This cover closes the belt side of a robot forearm. The forearm presents a flat milled rim at y 46, measured from its middle plane. Take x and z from the wrist pivot, x forward.

The side outline is a 37 mm radius round the pivot, widening slightly toward a square rear end at x −122.5. The elbow's cover ends at x −123.5, and the forearm rolls against it. M3 threads are in the rim's plane at x −24, z ±33, and at x −117, z 0. Two pulleys reach y 53, one at the pivot and one at x −85, z −18.5.

The arm swings close past fixtures, so keep the cover low. It has to stop a 2.5 mm probe. Yearly need: 500.

With a milled rim to stand on, the cover needs no gap: its edge is flat and sits on the metal at y 46.

Height comes from the pulleys. They end at 53, the crown is 57 to 58 over them and the ABS wall 2.2, so about 2 mm stays clear. In front of the pivot the crown slopes down.

The two front screws lie close to the outline. A closed 8 mm well would leave only about 1 mm of plastic beside it, so these wells open through the side. The rear one opens through the end wall in the same way. Each head bears on a 2.2 mm floor.

The end wall lies at x −122.5, 1 mm from the elbow's cover. Injection moulding forms the crown, wells and end wall together. Side walls have 2° of draft, and the inner corners at the end wall are rounded by 1.1 mm.

The part in CadQuery (millimetres):

```python
"""Left forearm cover."""

import math
import cadquery as cq

FOREARM = 210
COVER_WALL, COVER_DRAFT = 2.2, math.tan(math.radians(2))
COVER_FILLET, BOSS_FILLET = COVER_WALL / 2, COVER_WALL / 4  # inside the covers
WELL_D = 8
SLIP = 0.05
CLEAR = {2: 2.4, 2.5: 2.9, 3: 3.4, 4: 4.5, 5: 5.5}
SEAM = 87
SEAM_GAP = 1
LINK_HALF = 46
FOREARM_SIDE = [(0, 0, 40), (-95, 45 - 700, 700), (-150, 25, 20), (-150, -25, 20), (-95, 700 - 45, 700)]
FOREARM_REAR = SEAM + SEAM_GAP / 2 - FOREARM
COVER_INSET, COVER_EDGE = 3, 10
COVER_ROWS = [(-160, 52), (-122, 56), (-85, 58), (-30, 58), (10, 57), (50, 51)]  # x, height of the crown
COVER_SCREWS = [(-24, 33, 90), (-24, -33, -90), (-117, 0, 180)]  # x, z, angle towards the edge
CROSS_CROWN = (70, 6)  # so far to either side, a cover's face falls by so much


def polar(r, angle):
    return r * math.cos(math.radians(angle)), r * math.sin(math.radians(angle))


def tangents(circles, inset=0):
    """Start and end of the straight run from each circle (x, y, radius) to the next, anticlockwise."""
    runs = []
    for (ax, ay, ar), (bx, by, br) in zip(circles, circles[1:] + circles[:1]):
        length = math.hypot(bx - ax, by - ay)
        ux, uy, lean = (bx - ax) / length, (by - ay) / length, (ar - br) / length
        side = math.sqrt(1 - lean**2)
        nx, ny = ux * lean + uy * side, uy * lean - ux * side
        ra, rb = ar - inset, br - inset
        runs.append(((ax + nx * ra, ay + ny * ra), (bx + nx * rb, by + ny * rb)))
    return runs


def outline(circles, y, inset=0):
    runs = tangents(circles, inset)
    path = cq.Workplane("XZ", origin=(0, y, 0)).moveTo(*runs[0][0])
    for (_, end), (after, _) in zip(runs, runs[1:] + runs[:1]):
        path = path.lineTo(*end).tangentArcPoint(after, relative=False)
    return path.close().val()


def across(circles, levels):
    """A side outline lofted along Y through levels of (y, inset)."""
    return cq.Solid.makeLoft([outline(circles, y, inset) for y, inset in levels], True)


def cover_dome(wall=0):
    """The cover's outer body, or with a wall the room under it; both run on below the seam."""
    half, fall = CROSS_CROWN
    low, high = LINK_HALF - 8, max(y for _, y in COVER_ROWS) + 2
    sides = across(FOREARM_SIDE, [(y, COVER_INSET + wall + (y - LINK_HALF) * COVER_DRAFT) for y in (low, high)])
    sections = [
        cq.Workplane("YZ", origin=(x, 0, 0))
        .spline([(y - wall - fall, half), (y - wall, 0), (y - wall - fall, -half)])
        .lineTo(0, -half)
        .lineTo(0, half)
        .close()
        .val()
        for x, y in COVER_ROWS
    ]
    rear = cq.Plane(origin=(FOREARM_REAR + wall, LINK_HALF, 0), xDir=(0, 0, 1), normal=(-1, COVER_DRAFT, 0))
    return (
        cq.Workplane(obj=sides)
        .intersect(cq.Workplane(obj=cq.Solid.makeLoft(sections)))
        .faces(">Y")
        .edges()
        .fillet(COVER_EDGE - wall)
        .cut(cq.Workplane(rear).rect(200, 200).extrude(100))
    )


def toward_edge(x, z, angle, r, length=14):
    dx, dz = polar(length, angle)
    return [(x, z, r), (x + dx, z + dz, r)]


def cover_wells(wall=0):
    """The wells that sink the screw heads; with a wall, the plastic round them, tied to the side wall."""
    floor, r = LINK_HALF + (0 if wall else COVER_WALL), WELL_D / 2 + wall
    wells = [
        across(toward_edge(x, z, angle, r), [(floor, 0), (floor + 20, -20 * COVER_DRAFT)])
        for x, z, angle in COVER_SCREWS
    ]
    return cq.Workplane(obj=cq.Compound.makeCompound(wells))


def cover_holes():
    return (
        cq.Workplane("XZ", origin=(0, LINK_HALF, 0))
        .pushPoints([(x, z) for x, z, _ in COVER_SCREWS])
        .circle(CLEAR[3] / 2)
        .extrude(-(COVER_WALL + 1))
    )


def cover_room():
    """The hollow under the cover, rounded along its end wall and at the roots of its bosses."""
    dome = cover_dome(COVER_WALL).faces("<X").edges("not <Y").fillet(COVER_FILLET)
    bosses = cover_wells(0.75 * COVER_WALL)
    ceiling, boss_sides = dome.shells().vals(), bosses.shells().vals()

    def is_root(edge):
        """Whether an edge runs where a boss meets the ceiling or the walls."""
        middle = cq.Vertex.makeVertex(*edge.positionAt(0.5).toTuple())
        return edge.Center().y > LINK_HALF + SLIP and all(
            min(shell.distance(middle) for shell in shells) < 0.01 for shells in (ceiling, boss_sides)
        )

    return dome.cut(bosses).edges().filter(is_root).fillet(BOSS_FILLET)


def make_left_forearm_cover():
    under_cover = cq.Workplane("XY").box(300, 2 * LINK_HALF, 300)
    return cover_dome().cut(cover_room()).cut(under_cover).cut(cover_wells()).cut(cover_holes())


result = make_left_forearm_cover()
```
